We need plain bearings for the door of a benchtop steam steriliser: one shape, four per machine, 6,000 a year.

The door hangs on two steel bars, 19.2 mm thick and 25 mm apart, with a 16.00 mm reamed seat at each end. Pins of 13.96 mm run through them. The hinge pin allows a swing of 100°, and the latch shaft turns 32°.

At the hinge, a lug with a 22 mm round eye stands 2.6 mm outside each bar, and the lower one carries the door's weight. At the latch, a claw 19.2 mm thick with a 22 mm eye turns between the bars on a 0.5 mm shim. Both places need a little end play.

Steam loads each bearing with up to 3.3 kN while nothing turns; the proof test triples that. The clinics have no technician to oil anything.

The bearing has two jobs: to carry the pin, and to keep the bars off the lugs and the claw. A sleeve with one collar does both. I turn it from CuSn12 bronze, which slides well on steel.

- **Fit:** 16.04 mm outside in a 16.00 mm seat, so the press fit alone holds it. Pressing closes the bore, so I turn that to 14.04 mm. It ends near 14.00 mm and gives the pin about 0.04 mm of play.
- **Length:** 18.7 mm in the seat, 0.5 mm short of the bar's far face. The pressure is 3,300 N / (14 × 18.7 mm) = 12.6 N/mm², or 38 in the proof test.
- **Collar:** 2.4 mm thick. It leaves 2.6 − 2.4 = 0.2 mm at each lug, and 25 − 2 × 2.4 − 19.2 − 0.5 = 0.5 mm at the claw, so one collar suits both ends. At 21 mm across it stays within the 22 mm eyes.
- **Lead-in:** a 0.5 mm chamfer starts it in the seat.

The part in CadQuery (millimetres):

```python
"""Bush."""

import cadquery as cq

SHAFT_D = 14
BAR_T = 19.2
BUSH_D, BUSH_TIGHT, BUSH_L, BUSH_FLANGE, BUSH_COLLAR = 16, 0.04, BAR_T - 0.5, 21, 2.4
BUSH_BORE = SHAFT_D + BUSH_TIGHT

result = (
    cq.Workplane("XY")
    .circle((BUSH_D + BUSH_TIGHT) / 2)
    .extrude(-BUSH_L)
    .faces("<Z")
    .edges()
    .chamfer(0.5)
    .faces(">Z")
    .workplane()
    .circle(BUSH_FLANGE / 2)
    .extrude(BUSH_COLLAR)
    .faces(">Z")
    .workplane()
    .hole(BUSH_BORE)
)
```
